Each water tank of our robot plugs through a steel wall into a socket on the far side. Design that socket; one shape for both tanks, 2,000 a year.

Datum: the wall's far face, on the axis of the tank's cap, measured away from the tank. The cap comes through the wall, up to 46.6 mm in diameter, and reaches 17.4 mm on the clean tank and 16.4 mm on the waste tank: both tanks lean back from the wall by 0.6°, and the waste tank's cap sits higher. From its middle a 12 mm spigot goes on to 31.4 mm (clean) or 30.4 mm (waste). It carries an O-ring at 27.9 mm (clean) or 26.9 mm (waste), 2 mm thick and 13.5 mm across outside. A sprung valve sits in the spigot's 5 mm bore, and has to be pushed open from the tip by about 5 mm.

The wall has M3 threads 33 mm to either side of the axis. The hose leaves by a bought elbow with an M6 thread, 6 mm long, pointing away from the wall. A 40 N magnet holds the tank in. The socket stays wet with clean or dirty water.

The seal and the valve lie on one axis and the hose leaves right behind them, so one moulding serves all three. Polypropylene stands both waters and is moulded from the flange, with cup and bore tapering inward.

The wide cup is 23 mm deep and clears the larger cap by about 0.6 mm all round. Its floor leads into a bore that narrows from 12.8 to 12.5 mm. At the O-ring it is about 12.7 mm, which squeezes the 2 mm ring by 0.4 mm, or a fifth.

A 2.6 mm pin stands on the bore's floor at 35 mm and reaches back to 25.9 mm. It enters the clean tank's spigot by 5.5 mm and the waste tank's by 4.5 mm, about 5 mm on both tanks. A pin 0.6 mm shorter would enter the clean tank's by 4.9 mm, but the waste tank's by only 3.9 mm, which is 1.1 mm short of the 5 mm needed. Since the pin takes the middle, the 3.2 mm outlet sits 3.2 mm below it. The outlet runs through a 13 mm boss to 49 mm, where an M6 thread 7.5 mm deep takes the elbow.

The flange is 2.5 mm thick, with two ears and 3.4 mm holes for the wall's threads.

CAD program (build123d, mm):

```python
"""Tank dock."""

from functools import cache
from math import acos, cos, radians, sin, tan
from build123d import *

DOCK_D, DOCK_DEPTH, DOCK_FLOOR, DOCK_EAR, DOCK_PIN_Z = 53, 23, 35, 33, 25.9
OUTLET_AT, OUTLET_D, OUTLET_THREAD, OUTLET_BORE, DOCK_L = (0, -3.2), 6, 7.5, 3.2, 49
CUT = Mode.SUBTRACT
SIDES = (-1, 1)


def both(points):
    """Points on the +x side, with their twins on the -x side first."""
    return [(s * p[0], *p[1:]) for s in SIDES for p in points]


def rod(d, a, b, at=((0, 0),), along="z", mode=Mode.ADD):
    """Cylinders from a to b along an axis; at gives the two other coordinates, in x, y, z order."""
    m = (a + b) / 2
    with Locations(*[{"z": (u, v, m), "y": (u, m, v), "x": (m, u, v)}[along] for u, v in at]):
        Cylinder(d / 2, abs(b - a), rotation={"z": (0, 0, 0), "y": (90, 0, 0), "x": (0, 90, 0)}[along], mode=mode)


def bore(d, a, b, at=((0, 0),), along="z"):
    rod(d, a, b, at, along, CUT)


def outline(points, plane=Plane.XY):
    """A closed profile through (u, v) or (u, v, corner radius)."""
    with BuildSketch(plane) as s:
        with BuildLine():
            Polyline(*[p[:2] for p in points], close=True)
        make_face()
        for u, v, r in (p for p in points if len(p) > 2):
            fillet(s.vertices().sort_by_distance((u, v, 0))[0], r)
    return s.sketch


def turned(profile, mode=Mode.ADD):
    """A profile of (r, z) revolved about z."""
    revolve(outline(profile, Plane.XZ), Axis.Z, mode=mode)


def peg(d, z0, z1, at=((0, 0),), draft=1, mode=Mode.ADD):
    """Round bosses or cored holes of d at z0 that narrow toward z1."""
    h = abs(z1 - z0)
    add([Solid.make_cone(d / 2, d / 2 - h * tan(radians(draft)), h, Plane((x, y, z0), z_dir=(0, 0, z1 - z0))) for x, y in at], mode=mode)


PITCH = {3: 0.5, 4: 0.7, 5: 0.8, 6: 1.0}


def tapped(d, depth, at, way):
    """A blind tapped hole, with the tap drill's extra depth and point."""
    core, deep = (d - PITCH[d]) / 2, depth + 3 * PITCH[d]
    with BuildPart() as hole:
        turned([(0, 0), (d / 2, 0), (d / 2, depth), (core, depth), (core, deep), (0, deep + core * 0.6)])
    add(hole.part.moved(Plane(at, z_dir=way).location), mode=CUT)


def lozenge(d, ear, z):
    """A round flange with an ear to each side along x."""
    r, small = d / 2, 5.5
    a = acos((r - small) / ear)
    with BuildSketch(Plane.XY.offset(z)) as s:
        Circle(r)
        with Locations((-ear, 0), (ear, 0)):
            Circle(small)
        for k in SIDES:
            add(outline([(k * r * cos(a), r * sin(a)), (k * (ear + small * cos(a)), small * sin(a)), (k * (ear + small * cos(a)), -small * sin(a)), (k * r * cos(a), -r * sin(a))]).face().located(Location()))
    return s.sketch


@cache
def make_tank_dock():
    """The cap's O-ring seals in its bore, and its pin pushes the cap's valve open."""
    r = DOCK_D / 2
    with BuildPart() as p:
        turned([(0, 0), (r, 0), (r - 0.5, DOCK_DEPTH + 2.2, 2), (8.7, DOCK_DEPTH + 2.2), (8.5, DOCK_FLOOR + 2.5), (0, DOCK_FLOOR + 2.5)])
        peg(13, DOCK_DEPTH + 2, DOCK_L, [OUTLET_AT])
        extrude(lozenge(DOCK_D + 3, DOCK_EAR, 0), 2.5, dir=(0, 0, 1))
        turned([(0, 0), (r - 2.2, 0), (r - 2.7, DOCK_DEPTH), (7.3, DOCK_DEPTH), (6.4, DOCK_DEPTH + 1), (6.25, DOCK_FLOOR), (0, DOCK_FLOOR)], CUT)
        peg(2.6, DOCK_FLOOR, DOCK_PIN_Z)
        tapped(OUTLET_D, OUTLET_THREAD, (*OUTLET_AT, DOCK_L), (0, 0, -1))
        bore(OUTLET_BORE, DOCK_FLOOR, DOCK_L, [OUTLET_AT])
        bore(3.4, 0, 2.5, both([(DOCK_EAR, 0)]))
    return p.part


result = make_tank_dock()
```
